When a rinse basin dumps its water, a pipe leads it under the bench's dry cabinet to the building's drain at the rear. The basin must lift out for service without cutting anything.

Measured back from the bench's front plinth:
- It starts in a push-fit sleeve for 50 mm pipe with a lip ring. The sleeve's inner stop is at 581 mm, and its mouth points to the rear, 0.5° downward.
- It passes a welded wall at 740 to 752 mm, through a 51 mm hole, and a removable panel at 1330 to 1342 mm, through a 52 mm hole.
- The bench ends at 1400 mm, where the building's 50 mm drain is joined.
- Water with traces of acid, without pressure, about 20 l at a time.
- 12 a year.

A straight pipe that pulls out to the rear frees the basin, so nothing may be fixed to it and its outside must stay plain.

PP drain pipe of 50 × 3 mm fits the sleeve and the building's drain, and takes the acid. The bore is 44 mm.

The length is 818 mm: from the sleeve's stop at 581 to 1399, just inside the bench's back. Over that length the 0.5° slope drops the pipe by 7 mm, so it empties itself after each dump. Straight pipe keeps that fall without a low point.

Both holes leave room round the pipe, so it slides through them when it is drawn.

It is sawn to length from stock. A square end can cut the sleeve's lip ring or push it out of its groove, so that the joint leaks. Both ends therefore have an outside chamfer of 15° over 6 mm, which leaves 1.4 mm of the wall at the tip, and their burrs are taken off.

The model, in OpenSCAD:

```openscad
// Drain pipe. Falls to the rear, and draws out of its sleeve to free the basin
// Drawn upright: z = 0 is the end at the sleeve's stop, 581 behind the plinth's face, and z runs along the pipe to the rear

$fn = 96;

BACK = 1400;
BASIN_Y = 315;
BASIN_L = 410;
BASIN_BACK = BASIN_Y + BASIN_L / 2;
DRAIN_D = 50;
DRAIN_BORE = 44;
DRAIN_STUB_L = 55;
SLEEVE_WEB = 3;
CHAMFER_L = 6;
CHAMFER_ANGLE = 15;
length = BACK - BASIN_BACK - DRAIN_STUB_L - 2 * SLEEVE_WEB - 1;

inside = DRAIN_BORE / 2;
outside = DRAIN_D / 2;
tip = outside - CHAMFER_L * tan(CHAMFER_ANGLE);

// Both ends are chamfered and free of burrs, to spare the lip rings
rotate_extrude()
    polygon([[inside, 0], [tip, 0], [outside, CHAMFER_L],
             [outside, length - CHAMFER_L], [tip, length], [inside, length]]);
```
